Design the support that holds a touch screen in front of a robot's chest. Heights are from the floor; distances are forward from the middle of a 40 mm square steel post.

1. The post's front face is at 20 mm. It has M6 threads on its centre line at heights 965 and 995.
2. The screen's case has a flat back that leans back 18 degrees. The back's middle is 124 mm forward, at height 970. Four M4 screws on a 75 mm square come through it from the front.
3. Plugs and leads pass through the case's back in a 32 × 58 mm opening, centred 4 mm above that middle.
4. Everything goes in from the front through a chest opening 94 mm wide, from height 920 to 1022.
5. The screen weighs up to 1.5 kg, and visitors press on its middle (151 mm forward, height 979) with 45 N.

Only one is required.

Two flat faces at an angle, joined across a gap, make a bent strip. I laser-cut it from 4 mm S235, bend it twice and zinc plate it.

A 63 mm web lies on the post. At height 1018 the strip turns forward for 89 mm, then bends down 72 degrees into a flange that matches the screen's lean. Going over the top leaves the space behind the screen open for leads, which reach the case through a 32 × 58 mm hole in the flange.

The width is 90 mm: it holds the 75 mm screw square and passes the 94 mm opening. The flange is tapped M4, so the screen goes on from the front without nuts. The upper two holes lie only 5 mm from the front bend, which would pull them out of round, so I leave them out of the laser cutting, and drill and tap them after bending.

At the rear bend the screen's weight, 15 N × 131 mm, and the push, 45 N × 39 mm, add up to 3.7 N m. On a 90 × 4 mm section that is 16 MPa, far below the steel's yield point of 235 MPa.

CAD program (FreeCAD, mm):

```python
"""Screen bracket. From the spine forward through the chest to the back of the screen box."""

import math
import FreeCAD as App
import Part
from FreeCAD import Vector

X = Vector(1, 0, 0)
Y = Vector(0, 1, 0)
Z = Vector(0, 0, 1)
LEFT, RIGHT = 1, -1  # the robot's own sides, as the sign of x; it faces -y
FRONT, REAR = -1, 1
CLEAR = {2.2: 2.4, 3: 3.4, 4: 4.5, 5: 5.5, 6: 6.6, 8: 9}  # ISO 273 medium clearance holes
SCREEN_Y, SCREEN_Z, SCREEN_TILT = -151, 979, 18
BEZEL_THICK = 3
BOX_DEEP = 25
VESA, SCREEN_WAY, SCREEN_WAY_UP = 75, (32, 58), 4  # VESA MIS-D 75
BRACKET_WIDE, BRACKET_THICK, BRACKET_TOP, BRACKET_WEB, BRACKET_LIP, BRACKET_SCREW_Z = 90, 4, 1018, 63, 47, (965, 995)
SPINE = 40


def pos(x, y, z=0):
    return App.Placement(Vector(x, y, z), App.Rotation())


def spot(point, way):
    """A place whose z points along way. For a screw: the face that its head bears on, z toward the driver."""
    return App.Placement(Vector(*point), App.Rotation(Z, Vector(*way)))


def corners(x, y):
    return [(i * x, j * y) for j in (FRONT, REAR) for i in (LEFT, RIGHT)]


def grid(wide, high=None):
    return corners(wide / 2, (high or wide) / 2)


SCREEN = spot((0, SCREEN_Y, SCREEN_Z), (0, -math.cos(math.radians(SCREEN_TILT)), math.sin(math.radians(SCREEN_TILT))))  # the bezel's face
CASE_DEEP = BEZEL_THICK + BOX_DEEP
BRACKET_SCREWS = [spot((0, -SPINE / 2 - BRACKET_THICK, z), (0, -1, 0)) for z in BRACKET_SCREW_Z]


def rounds(places, d, depth):
    """Cylinders that run down from each place."""
    return [Part.makeCylinder(d / 2, depth, Vector(0, 0, -depth)).transformed(p.toMatrix()) for p in places]


def slab(place, wide, high, corner, depth):
    """A block with round corners that rises from a place."""
    block = Part.makeBox(wide, high, depth, Vector(-wide / 2, -high / 2, 0))
    upright = [e for e in block.Edges if e.BoundBox.ZLength > depth / 2]
    return block.makeFillet(corner, upright).transformed(place.toMatrix())


def bracket_line():
    """The bracket's outer face at x = 0: foot of the web, its two corners, end of the sloping flange."""
    back = SCREEN * pos(0, 0, -CASE_DEEP)
    rise = back.Rotation.multVec(Y).z
    knee, lip = (back.multVec(Vector(0, up, 0)) for up in ((BRACKET_TOP - back.Base.z) / rise, -BRACKET_LIP))
    return [Vector(0, -SPINE / 2, BRACKET_TOP - BRACKET_WEB), Vector(0, -SPINE / 2, BRACKET_TOP), knee, lip]


back, t = SCREEN * pos(0, 0, -CASE_DEEP), BRACKET_THICK
foot, heel, knee, lip = bracket_line()
inward = Vector(0, math.cos(math.radians(SCREEN_TILT)), -math.sin(math.radians(SCREEN_TILT))) * t
inner = [
    lip + inward,
    knee + Vector(0, t * math.tan(math.radians(45 - SCREEN_TILT / 2)), -t),
    heel + Vector(0, -t, -t),
    foot + Vector(0, -t, 0),
]

section = Part.Face(Part.makePolygon([foot, heel, knee, lip] + inner + [foot]))
bracket = section.translated(X * (-BRACKET_WIDE / 2)).extrude(X * BRACKET_WIDE)
for points, radius in (((heel, knee), 2 * t), (inner[1:3], t)):
    bends = [e for e in bracket.Edges if any((e.CenterOfMass - p).Length < 0.01 for p in points)]
    bracket = bracket.makeFillet(radius, bends)

bracket = bracket.cut(slab(back * pos(0, SCREEN_WAY_UP, -t), *SCREEN_WAY, 6, t))
bracket = bracket.cut(rounds([back * pos(*p) for p in grid(VESA)], 4, t))
bracket = bracket.cut(rounds(BRACKET_SCREWS, CLEAR[6], t))

result = bracket
Part.show(result)
```
